A fixed steel pin, 1.99 mm in diameter, carries two gears in a servo and must stand firmly in a glass-filled nylon deck. The deck offers a round seat of 4.0 mm, only 1.6 mm deep, with a floor that is partly cut away for the motor. This part fills the space between pin and deck. The pin is pressed in from above and goes right through to that floor. At stall the gears push its foot sideways with up to about 50 N. The lower gear, whose steel end is 3.5 mm across, turns directly on this part's upper face, 1.7 mm above the floor, at up to 4,700 rpm. 12,000 a year.

With only 1.6 mm of depth, the pin alone would press on the nylon with 50 / (1.99 x 1.6) = 16 MPa, and a tight hole in nylon relaxes with time. A metal bush halves that pressure to 50 / (4 x 1.6) = 8 MPa and keeps a lasting grip on the pin.

Brass C360 suits both jobs: it turns quickly from bar, and steel runs well on it, so its top face serves as the gear's thrust face.

- The outside is knurled to 4.04 mm, 0.04 mm over the seat, so that it bites into the nylon.
- The bore is 1.98 mm, 0.01 mm under the pin.
- The pin's entry has a 0.3 mm lead-in, which starts it straight. The outer edges are chamfered by 0.15 mm, which helps the bush into its seat.

The part in build123d (millimetres):

```python
"""Deck bush, drawn upside down: z = 0 is its upper face, where the pin enters, and z = 1.7 lies on the seat's floor."""

from build123d import *

lead_in = 0.3
edge = 0.15
pin_d = 1.99
bush_press = 0.04
deck_bush_d, deck_bush_l, deck_bush_bore = 4, 1.7, pin_d - 0.01
FOOT = (Align.CENTER, Align.CENTER, Align.MIN)


def turned(points, x=0):
    """A body of revolution about z from its (radius, height) outline."""
    with BuildPart() as body:
        with BuildSketch(Plane.XZ):
            Polygon(*points, align=None)
        revolve(axis=Axis.Z)
    return Pos(x, 0) * body.part


def bore_with_lead_in(d, bore_l, low=0, high=0):
    """A bore from z = 0, with the chamfers of its two ends."""
    r = d / 2
    foot = [(r + low, 0), (r, low)] if low else [(r, 0)]
    head = [(r, bore_l - high), (r + high, bore_l)] if high else [(r, bore_l)]
    return turned([(0, 0), *foot, *head, (0, bore_l)])


outside = deck_bush_d
bush_length = deck_bush_l
bore = deck_bush_bore

with BuildPart() as bush:
    Cylinder((outside + bush_press) / 2, bush_length, align=FOOT)
    chamfer(bush.edges().filter_by(GeomType.CIRCLE), edge)
    add(bore_with_lead_in(bore, bush_length, low=lead_in), mode=Mode.SUBTRACT)

result = bush.part
```
